An oval air cylinder in a robot gripper needs its lower end closed against 8 bar. The cover lies in a recess of the barrel, 68.2 mm long, 58 mm wide and 5.5 mm deep from the mounting face; the bore above it opens at 61 x 45 mm. A 22 mm hub on the piston comes to rest 7.5 mm above the mounting face, pressing with up to 2,020 N. Measured from the middle, M4 threads wait at (±23.5, -23.5) and (±26, 23.5), and 2.5 mm air passages at (±29.8, -19.5) must go on to M3 ports below. Two 1.8 mm switch leads come down at x = ±4.8, 1.1 mm behind the front face. The robot's plate covers the underside, and 400 covers are made a year.

The cover is a stop as well as a lid, so I size it for the piston's 2,020 N. It is milled from 6061-T6 plate and anodised. The flange is 5.4 mm thick, which keeps it 0.1 mm behind the mounting face, so the barrel's feet and not the cover seat on the robot.

A spigot 2 mm high reaches the piston's rest height and centres the cover with 0.05 mm of room a side. Under the hub the metal is 7.4 mm thick. Taken as a strip 47 mm wide between screw rows 47 mm apart, it sees 2,020 x 47/4 / (47 x 7.4²/6) = 55 MPa, well within the alloy.

An oval groove, 1.1 mm deep, takes a 1.5 mm cord round the bore, and a small ring seat surrounds each air passage. The screws are countersunk. A notch 14 mm wide and 2.6 mm deep lets both leads out.

The part in build123d (millimetres):

```python
"""Bottom cover."""

from collections import namedtuple
from build123d import *

Thread = namedtuple("Thread", "d pitch depth drilled")  # depths of the tap's tip, three pitches or more past the screw's, and of the core hole
Bore = namedtuple("Bore", "d depth")
UP = (0, 0, 1)
DOWN = (0, 0, -1)
HANGING = (Align.CENTER, Align.CENTER, Align.MAX)
SIDES = (1, -1)
BODY_W = 58
STEP_L, STEP_H, STEP_PLAY = 68.2, 5.5, 0.2  # recess between the barrel's feet, and the cover's play in its length
EDGE = 0.4
RISER_X = 29.8
RISER_Y = -19.5
BASE_PORT = Thread(3, 0.5, 6, 6)  # hose-free ports in the base, sealed by O-rings in the robot's adapter plate
BORE_L, BORE_W = 60, 44  # polished to Ra 0.4
BORE_RELIEF = 0.5
COVER_T, COVER_NOTCH_L, COVER_NOTCH_W, COVER_NOTCH_R = 5.4, 14, 2.6, 2
COVER_Z = STEP_H - COVER_T
SPIGOT_H, SPIGOT_PLAY = 2, 0.1
PISTON_Z = STEP_H + SPIGOT_H
COVER_FRONT_X, COVER_REAR_X, COVER_SCREW_Y = 23.5, 26, 23.5  # unequal, so that the cover fits one way only
COVER_HOLE = 4.5
COVER_SINK_D = 9.2
CORD_DEPTH = 1.1
FACE_LAND, FACE_GROOVE = 1, Bore(2.1, CORD_DEPTH)  # oval rings; the groove's width and depth
RISER_RING_SEAT = Bore(6.4, CORD_DEPTH)


def on_front(x, z, y=-BODY_W / 2):
    return [(i * x, y, z) for i in SIDES]


def risers(z):
    return [(i * RISER_X, RISER_Y, z) for i in SIDES]


def cover_screws(z):
    return on_front(COVER_FRONT_X, z, -COVER_SCREW_Y) + on_front(COVER_REAR_X, z, COVER_SCREW_Y)


def hole(spots, out, d, depth, lead=0):
    """Holes that start at spots, on a face that looks toward out."""
    with Locations(*[Plane(spot, z_dir=out) for spot in spots]):
        Cylinder(d / 2, depth, align=HANGING, mode=Mode.SUBTRACT)
        if lead:
            Cone(d / 2, d / 2 + lead, lead, align=HANGING, mode=Mode.SUBTRACT)


def tapped(spots, out, thread, lead=0):
    hole(spots, out, thread.d - thread.pitch, thread.drilled)
    hole(spots, out, thread.d, thread.depth, lead)


def oval(z, grow=0, length=BORE_L):
    """The bore's outline at height z, grown all round."""
    with BuildSketch(Plane.XY.offset(z), mode=Mode.PRIVATE) as outline:
        SlotOverall(length + 2 * grow, BORE_W + 2 * grow)
    return outline.sketch


def face_groove(z):
    return oval(z, FACE_LAND + FACE_GROOVE.d) - oval(z, FACE_LAND)


def at_height(part, z):
    return part.edges().filter_by_position(Axis.Z, z - 0.001, z + 0.001).filter_by(Plane.XY)


def cover_outline():
    with BuildSketch(mode=Mode.PRIVATE) as outline:
        Rectangle(STEP_L - STEP_PLAY, BODY_W)
        with Locations((0, -BODY_W / 2)):  # way out for the switch leads
            RectangleRounded(COVER_NOTCH_L, 2 * COVER_NOTCH_W, COVER_NOTCH_R, mode=Mode.SUBTRACT)
    return outline.sketch


with BuildPart() as cover:
    extrude(Pos(0, 0, COVER_Z) * cover_outline(), COVER_T, dir=UP)
    extrude(oval(STEP_H, BORE_RELIEF - SPIGOT_PLAY / 2), SPIGOT_H)
    chamfer(at_height(cover, PISTON_Z), EDGE)
    extrude(face_groove(STEP_H), FACE_GROOVE.depth, dir=DOWN, mode=Mode.SUBTRACT)
    hole(risers(STEP_H), UP, *RISER_RING_SEAT)
    tapped(risers(COVER_Z), DOWN, BASE_PORT)
    hole(cover_screws(COVER_Z), DOWN, COVER_HOLE, COVER_T, lead=(COVER_SINK_D - COVER_HOLE) / 2)

result = cover.part
```
